A shutter's slow speeds are paced by a part that rocks as a star wheel pushes past it, tooth by tooth. There are two such places in each shutter, so 2,000 parts a year, all alike.

Datum: the 1 mm pin it rocks on, with 0° toward the star wheel.

1. The star wheel's centre is 4.45 mm away. It has 11 pointed teeth, with tips at radius 3.25 and roots at 2.25, and is 1 mm thick.
2. The wheel may never pass freely while the part is in place, and may never jam. Rocking up to 14° each way is allowed.
3. Its own inertia sets the beat, so it should be heavy for its size.
4. In one place the part is also drawn clear of the wheel, which brings a wall within 3.0 mm at 118°. In the other a wall stands 4.2 mm away at 87°. Spring coils come within 5.8 mm at -120° and -161°.
5. Height 1.5 mm. The wheel and the pin are steel; little or no oil.

To catch one tooth as another leaves, the two nibs must be a whole number of teeth and a half apart. I take two and a half: 2.5 x 360 / 11 = 81.8° round the star wheel. They stand on a 3.2 mm radius about its centre, with 0.15 mm round tips, so they dip just inside the teeth when the part is level.

Each nib sits on a horn, from which an arm runs back behind the pin. The hub between them has a radius of only 0.95 mm, which lets the wheel's tips pass by 0.25 mm. That leaves 0.43 mm of steel round the 1.03 mm bore.

Weight counts for most far from the pin, so a tail reaches out to 5.3 mm. It lies to one side, away from the walls and inside the spring coils.

All this is one flat outline, laser cut from hard stainless spring steel 301 and tumbled. Only the bore is cut 0.1 mm small and then reamed to 1.03 mm, as the laser alone leaves a hole too rough and tapered for 0.03 mm of play on the pin. It is the full 1.5 mm thick, which adds inertia and covers the wheel's 1 mm.

The part in CadQuery (millimetres):

```python
"""Pallet. With x toward the star wheel; the nibs span two and a half teeth."""

from math import acos, atan2, cos, degrees, radians, sin
import cadquery as cq

PIN = 1.0
CLOSE = 0.03
STAR_TEETH = 11
STAR_R = 3.25
NIB_R = 3.2
PALLET_L = 4.45
PALLET_T = 1.5
NIB, PALLET_GAP = (NIB_R, 2.5 * 180 / STAR_TEETH), 0.25  # the star's tips pass the pallet's hub by this gap


def polar(radius, angle):
    return cq.Vector(radius * cos(radians(angle)), radius * sin(radians(angle)))


def bearing(point):
    return degrees(atan2(point.y, point.x))


def link(a, radius_a, b, radius_b):
    """Two round ends and the web between them."""
    way, flare = bearing(b - a), degrees(acos((radius_a - radius_b) / (b - a).Length))
    start = a + polar(radius_a, way - flare)
    web = b + polar(radius_b, way - flare)
    back = a + polar(radius_a, way + flare)
    return (
        cq.Workplane("XY")
        .moveTo(start.x, start.y)
        .lineTo(web.x, web.y)
        .threePointArc(b + polar(radius_b, way), b + polar(radius_b, way + flare))
        .lineTo(back.x, back.y)
        .threePointArc(a - polar(radius_a, way), start)
        .close()
        .extrude(PALLET_T)
    )


pallet = cq.Workplane("XY").circle(PALLET_L - STAR_R - PALLET_GAP).extrude(PALLET_T)

for side in (-1, 1):
    nib, horn = (cq.Vector(PALLET_L, 0) - polar(r, side * NIB[1]) for r in (NIB[0], NIB[0] + 1.5))
    pallet = pallet.union(link(nib, 0.15, horn, 0.5))
    pallet = pallet.union(link(horn, 0.5, cq.Vector(-1.6, 0), 0.8))

places = [(1, 90), (2.6, 90), (2.7, 135), (4.3, 180), (5.2, -165), (5.3, -140), (5, -118), (1, -90)]
weight = cq.Workplane("XY").polyline([polar(*place) for place in places]).close().extrude(PALLET_T)  # weight
bore = cq.Workplane("XY").circle((PIN + CLOSE) / 2).extrude(PALLET_T)

result = pallet.union(weight).cut(bore)
```
